- A cross-beam that holds up the load deck of an electric chassis over its battery.
- It spans 492 between the upright webs of two steel rails, each 4 thick. The outside of each web can be reached with a tool.
- The deck, 4 mm aluminium, lies on top of it, level with the rails' upper edge.
- The battery's top is 33 below the deck. The beam must never touch it, even under load.
- It must come out whenever the battery is lifted.
- Worst load: 2.45 kN at mid-span, a quarter of a 500 kg payload that is spread over four beams, doubled for bumps.
- Out of sight, and mostly dry.
- 240 a year.

With 33 mm over the battery and some sag to allow for, a 30 mm deep beam is about the limit. Slotted 30 x 30 profile in 6063-T6 is a stock section that only needs sawing to length. The beam is 491 long, 1 less than the gap: at the full 492 a saw cut slightly long, or the paint on the webs, would jam it. The end screws draw the webs up to it.

At mid-span 2.45 kN makes 2450 x 492 / 4 = 301 N m. The section's modulus is about 2.5 cm³, so the stress is 121 MPa, under the alloy's 170. It sags about 2.3 mm, within the 3 that are free. On two beams alone the same payload would overload them at a bump, so it has to be spread over all four or rest on the rails as well.

The profile's core hole is 6.8, the tapping size for M8. Each end is simply tapped 20 deep, and a screw through the rail's web holds it. Two screws a beam then free the way to the battery.

The part in CadQuery (millimetres):

```python
"""Deck bearer. Its core is tapped M8 at both ends."""

import cadquery as cq

RAIL_Y = 246
BEARER_THREAD = 20
BEARER_PLAY = 1  # between the rails' webs, for the saw cut and the paint; the end screws take it up
PROFILE, SLOT, SLOT_LIP, SLOT_ROOM, SLOT_DEPTH, CORE_D = 30, 8.2, 2.2, 16.5, 9, 6.8


def profile_points():
    """The outline of the slotted profile, anticlockwise."""
    h, lip = PROFILE / 2, PROFILE / 2 - SLOT_LIP
    half = [(h, h - 1.5), (h, SLOT / 2), (lip, SLOT / 2), (lip, SLOT_ROOM / 2), (lip - 2.5, SLOT_ROOM / 2), (h - SLOT_DEPTH, 4)]
    face = [(x, -y) for x, y in half] + half[::-1]
    return [p for k in range(4) for p in [((x, y), (-y, x), (-x, -y), (y, -x))[k] for x, y in face]]


length = 2 * RAIL_Y - BEARER_PLAY
bearer = (
    cq.Workplane("XY")
    .polyline(profile_points())
    .close()
    .extrude(length)
    .faces(">Z")
    .workplane(origin=(0, 0, 0))
    .hole(CORE_D)
    .faces(">Z")
    .workplane(origin=(0, 0, 0))
    .hole(8, BEARER_THREAD)
    .faces("<Z")
    .workplane(origin=(0, 0, 0))
    .hole(8, BEARER_THREAD)
)

result = bearer
```
